- Coloured ring on the left side of a toy astronaut's helmet; it also holds the loudspeaker.
- Datum: the centre of the ear disc, on the helmet's flat side.
- Ear disc: a perforated dish 40 mm across, set into this part from outside.
- Loudspeaker: rim 27 mm across and 2 mm thick; its magnet, 12 mm across, reaches 2 mm further in. It sits behind the disc.
- Helmet: a 20 mm bore lies 2 mm in front of the datum, with a 3.7 mm hole 17 mm above it and another 17 mm below.
- The helmet splits through those three holes and must open again for repair.
- The style calls for a fin that rises above the ear, where the helmet curves inward.
- Handling loads only; 100,000 a year.

Disc, loudspeaker and helmet stack along one axis, so the part is a moulded ABS ring with a floor 1.2 mm thick. The disc drops into a 40.1 mm seat. Inside it a low collar, 27.3 mm across, centres the loudspeaker, and a 20 mm bore lets magnet and wires through.

The ring stands 5.3 mm off the helmet. Solid, it would sink in moulding, so a groove in its back leaves 1.6 mm under the face. The groove is narrow, and its corners have room for a radius of only 0.4 mm.

Two pegs of 3.6 mm enter the helmet's holes and set the angle. Cement goes on the front half only, so the helmet still opens.

The fin is 4.3 mm thick, reaches 45 mm above the disc's centre and leans in 16° to follow the helmet. Solid, with 3.6 mm even under the dimple in its face, it would sink as a solid ring would. So it has a pocket 2 mm deep in its back, with a wall of at least 1.6 mm round it, also toward the ring's groove; that leaves 1.6 mm under the dimple and 2.3 mm elsewhere.

The part in build123d (millimetres):

```python
"""Left ear, drawn where it stands on the toy: X points out of the helmet, Y to the rear and Z up.
The datum, the disc's centre on the helmet's side, lies at (68.4, 2, 198)."""

import math
from build123d import *

RIB = 1.6
COVE = 1
EAR = (2, 198)  # y, z
EAR_OUTLINE = [(-23, 174, 3), (0, 171.5, 60), (29.5, 174, 25), (29.5, 222.5, 25), (0, 225, 60), (-20.5, 223, 17)]
EAR_BACK = 68.4
EAR_FACE = 73.7
EAR_DISC_R = 20
EAR_FLOOR = 1.2
EAR_PEGS, EAR_PEG_D, EAR_BORE_D = [(0, EAR[1] + way * 17) for way in (-1, 1)], 3.6, 20
FIN_OUTLINE, FIN_T, FIN_KNEE, FIN_LEAN = [(4, 223), (10, 243, 1), (23, 236, 1.5), (17.5, 219)], 4.3, 226, 16
FIN_POCKET, FIN_POCKET_DEEP = [(6.3, 225), (11, 240.6), (21, 235.2), (16.9, 222.5)], 2  # a RIB inside the fin's edges, and as far from the ring's groove
EAR_COVE = 0.4  # all that the narrow groove in its back has room for
SPEAKER_D = 27


def tan(degrees):
    return math.tan(math.radians(degrees))


def polar(radius, degrees, centre=(0, 0)):
    return (centre[0] + radius * math.cos(math.radians(degrees)), centre[1] + radius * math.sin(math.radians(degrees)))


def oblong(u, v, wide, high, radius=0):
    return [(u + i * wide / 2, v + j * high / 2, radius) for i, j in ((-1, -1), (1, -1), (1, 1), (-1, 1))]


def corners_of(corners):
    """For each corner (u, v, radius): its place, the directions to both neighbours and its radius."""
    spots = [Vector(c[0], c[1]) for c in corners]
    for k, c in enumerate(corners):
        yield spots[k], (spots[k - 1] - spots[k]).normalized(), (spots[(k + 1) % len(spots)] - spots[k]).normalized(), c[2] if len(c) > 2 else 0


def inset(corners, by):
    """The same outline, moved inward."""
    turn = math.copysign(1, sum(a[0] * b[1] - b[0] * a[1] for a, b in zip(corners, [*corners[1:], corners[0]])))
    moved = []
    for spot, back, on, radius in corners_of(corners):
        sine = on.cross(back).Z * turn
        to = spot + (back + on) * (by / sine)
        moved.append((to.X, to.Y, radius and max(radius - math.copysign(1, sine) * by, 0.2)))
    return moved


def outline(corners):
    """A face from corners (u, v) or (u, v, radius)."""
    runs = []
    for spot, back, on, radius in corners_of(corners):
        half = math.radians(back.get_angle(on)) / 2
        leg = radius / math.tan(half)
        runs.append((spot + back * leg, radius and spot + (back + on).normalized() * (radius / math.sin(half) - radius), spot + on * leg))
    edges = []
    for (start, middle, end), following in zip(runs, [*runs[1:], runs[0]]):
        if middle:
            edges.append(Edge.make_three_point_arc(start, middle, end))
        if (following[0] - end).length > 1e-6:
            edges.append(Edge.make_line(end, following[0]))
    return Face(Wire(edges))


def across(axis, at):
    """The sketch plane across an axis: (y, z) for X, (x, z) for Y, (x, y) for Z."""
    return {"X": Plane.YZ.offset(at), "Y": Plane.XZ.offset(-at), "Z": Plane.XY.offset(at)}[axis]


def prism(axis, corners, start, end, draft=0.0):
    """An outline extruded along an axis; with draft it narrows toward the end."""
    with BuildPart() as solid:
        first = across(axis, start) * outline(corners)
        if draft:
            loft([first, across(axis, end) * outline(inset(corners, abs(end - start) * tan(draft)))], ruled=True)
        else:
            extrude(first, abs(end - start), dir=across(axis, end).origin - across(axis, start).origin)
    return solid.part


def turned(axis, profile, centre=(0, 0), seam=45):
    """A profile (radius, place along the axis, corner radius) revolved about a line through centre."""
    origin = across(axis, 0).from_local_coords(centre)
    way = {"X": Vector(1, 0, 0), "Y": Vector(0, 1, 0), "Z": Vector(0, 0, 1)}[axis]
    out = across(axis, 0).from_local_coords(polar(1, seam))
    with BuildPart() as solid:
        revolve(Plane(origin, x_dir=out, z_dir=out.cross(way)) * outline(profile), Axis(origin, way))
    return solid.part


def peg(axis, centre, d, start, end, draft=0.0, lead=0.0):
    """A round peg or hole, d across at its start; it narrows by draft and ends in a lead-in chamfer."""
    tip = d / 2 - abs(end - start) * tan(draft)
    nose = [(tip, end - math.copysign(lead, end - start)), (tip - lead, end)] if lead else [(tip, end)]
    return turned(axis, [(0, start), (d / 2, start), *nose, (0, end)], centre)


def block(x0, x1, y0, y1, z0, z1):
    return Solid.make_box(abs(x1 - x0), abs(y1 - y0), abs(z1 - z0), Plane((min(x0, x1), min(y0, y1), min(z0, z1))))


def joined(*solids, less=(), within=None):
    """Several features as one solid."""
    with BuildPart() as body:
        add(solids[0])
        if solids[1:]:
            add(solids[1:])
        if within is not None:
            add(within, mode=Mode.INTERSECT)
        if less:
            add(less, mode=Mode.SUBTRACT)
    return body.part


def coved(room, axis, *open_at, radius=COVE):
    """A shell's room with its edges rounded, but for those in the planes across that axis where it lies open."""
    with BuildPart() as hollow:
        add(room)
        fillet([edge for edge in hollow.edges() if all(abs(tuple(edge.center())["XYZ".index(axis)] - at) > 0.01 for at in open_at)], radius)
    return hollow.part


def fin_back(z):
    """The fin leans in toward the helmet."""
    return EAR_BACK - max(z - FIN_KNEE, 0) * tan(FIN_LEAN)


foot, top = FIN_OUTLINE[0][1], FIN_OUTLINE[1][1] + 2
blade = [(EAR_BACK, foot - 3), (EAR_BACK, FIN_KNEE), (fin_back(top), top), (fin_back(top) + FIN_T, top), (EAR_BACK + FIN_T, FIN_KNEE), (EAR_BACK + FIN_T, foot - 3)]
dimple = joined(prism("X", [(10, foot + 3), (13, foot + 14, 1), (19.5, foot + 10.5, 1), (16.5, foot + 2)], 60, 80), less=[prism("Y", [(x - 0.7, z) for x, z in blade], 0, 30), block(55, EAR_BACK, 0, 30, 200, 250)])
pocket_side = [(60, foot - 3), *((x + FIN_POCKET_DEEP, z) for x, z in blade[:3]), (60, top)]  # its floor follows the fin's back
pocket = coved(joined(prism("X", FIN_POCKET, 62, 75, 1), within=prism("Y", pocket_side, 0, 30)), "X", 62, radius=EAR_COVE)  # keeps the fin from sinking
with BuildPart() as ear:
    add(prism("X", EAR_OUTLINE, EAR_BACK, EAR_FACE, 2))
    fillet(ear.faces().sort_by(Axis.X)[-1].edges(), 1.2)
    add(joined(prism("X", FIN_OUTLINE, 62, 75, 1), within=prism("Y", blade, 0, 30), less=[dimple, pocket]))
    groove = joined(prism("X", inset(EAR_OUTLINE, 1.3), EAR_BACK - 0.1, EAR_FACE - RIB, 2), less=[peg("X", EAR, 2 * EAR_DISC_R + 2.6, EAR_BACK - 0.2, EAR_FACE, -1)])
    add(coved(groove, "X", EAR_BACK - 0.1, radius=EAR_COVE), mode=Mode.SUBTRACT)
    add(prism("X", oblong(EAR[0] + EAR_DISC_R - 1, EAR[1], 2, 3.4, 0.5), EAR_BACK - 1, EAR_FACE), mode=Mode.SUBTRACT)  # room for the disc's gate
    add(peg("X", EAR, 2 * EAR_DISC_R + 0.1, EAR_BACK + EAR_FLOOR, EAR_FACE + 1, -1), mode=Mode.SUBTRACT)
    seat = SPEAKER_D / 2 + 0.15
    add(turned("X", [(seat, EAR_BACK + 0.5), (seat + 1.2, EAR_BACK + 0.5), (seat + 1.2, EAR_BACK + 3), (seat, EAR_BACK + 3)], EAR))  # loudspeaker's seat
    add(peg("X", EAR, EAR_BORE_D, EAR_BACK - 1, EAR_FACE), mode=Mode.SUBTRACT)
    add([peg("X", at, EAR_PEG_D, EAR_BACK + 0.5, EAR_BACK - 2.5, lead=0.4) for at in EAR_PEGS])

result = ear.part
```
